- Drive wheel body between a motor hub and a rubber tyre, on a robot of 3.7 kg.
- Datum: the hub's face, z pointing outward. The hub is 22.5 mm across and 8 mm deep behind the face. It has a 7.9 mm spigot 2 mm high and four 6-32 threads on a 16 mm circle.
- The tyre spans z = -13 to 16. Relaxed, its bore is 58 mm at the inner edge and 58.6 mm at z = 13.5, then steps to 64.6 mm. It needs 1.4 mm of stretch on the diameter.
- The gearbox's face lies at z = -18. The chassis rail comes closer: its edge lies at z = -16, from 16 mm above the wheel's axis upward.
- Load 18 N radially; torque up to 2.1 N m.
- Smooth indoor floors, occasional knocks against furniture.
- 10,000 a year.

Knocks and a yearly run of 10,000 point to moulded nylon, PA6, which is tough and comes out of the mould finished.

The tyre's seat is 60 mm across at its shoulder and narrows by 0.6° a side towards the inner edge, so the mould releases it. A flange of 66 mm, 2.5 mm thick, stops the tyre from walking outward. The mould parts under this flange.

Inside, a 3.5 mm web lies on the hub. Its 8 mm hole takes the spigot, and four 3.7 mm holes take the screws. The web stands between two open dishes: the inner one covers the hub, the outer one sinks the screw heads. The ring round them is about 3 mm thick, close to the web, so both cool alike. Radii of 1 mm join them. Eight 7 mm holes on a 38 mm circle save material where neither hub nor screws bear. The inner edge ends 3 mm short of the rail and 5 mm short of the gearbox.

CAD program (OpenSCAD, mm):

```openscad
// Rim. About z, which points outward; the web lies on the hub at z = 0.

$fn = 128;

BIG_HOLE = 8;
SMALL_HOLE = 3.7;  // clears a 6-32 UNC screw
RING = 8;  // radius of the small holes' circle
RIM_IN = -13;  // the rim's faces, from the hub's
RIM_OUT = 16;
RIM_BORE_R = 27;
RIM_SEAT_R = 30;
RIM_FLANGE_R = 33;
RIM_FLANGE = 2.5;
RIM_WEB = 3.5;
RIM_HOLE = 7;
RIM_HOLE_R = 19;
RIM_HOLES = 8;
DRAFT = 0.6;
SLOPE = tan(DRAFT);
FILLET = 1;
eps = 0.01;

shoulder = RIM_OUT - RIM_FLANGE;

// Points of the arc of radius r that rounds corner p between a and b.
function arc(a, p, b, r, steps = 8) =
    let (
        u = (a - p) / norm(a - p),
        v = (b - p) / norm(b - p),
        half = acos(u * v) / 2,
        centre = p + (u + v) / norm(u + v) * r / sin(half),
        from = p + u * r / tan(half) - centre,
        start = atan2(from[1], from[0]),
        sweep = -sign(cross(u, v)) * (180 - 2 * half)
    )
    [for (i = [0 : steps])
        let (t = start + sweep * i / steps)
        centre + r * [cos(t), sin(t)]];

module section() {
    hub_in = [BIG_HOLE / 2, 0];
    web_in = [RIM_BORE_R - 0.3, 0];
    bore_in = [RIM_BORE_R, RIM_IN];
    seat_in = [RIM_SEAT_R - (shoulder - RIM_IN) * SLOPE, RIM_IN];
    flange_out = [RIM_FLANGE_R - 0.1, RIM_OUT];
    bore_out = [RIM_BORE_R, RIM_OUT];
    web_out = [RIM_BORE_R - 0.3, RIM_WEB];
    hub_out = [BIG_HOLE / 2 + 0.05, RIM_WEB];

    polygon(concat(
        [hub_in],
        arc(hub_in, web_in, bore_in, FILLET),
        arc(web_in, bore_in, seat_in, FILLET),
        [seat_in, [RIM_SEAT_R, shoulder], [RIM_FLANGE_R, shoulder], flange_out],
        arc(flange_out, bore_out, web_out, FILLET),
        arc(bore_out, web_out, hub_out, FILLET),
        [hub_out]
    ));
}

difference() {
    rotate_extrude() section();

    for (i = [0 : 3])
        rotate([0, 0, i * 90])
            translate([RING, 0, -eps])
                cylinder(d = SMALL_HOLE, h = RIM_WEB + 2 * eps);

    for (i = [0 : RIM_HOLES - 1])
        rotate([0, 0, (i + 0.5) * 360 / RIM_HOLES])
            translate([RIM_HOLE_R, 0, -eps])
                cylinder(r1 = RIM_HOLE / 2, r2 = RIM_HOLE / 2 + 0.1, h = RIM_WEB + 2 * eps);
}
```
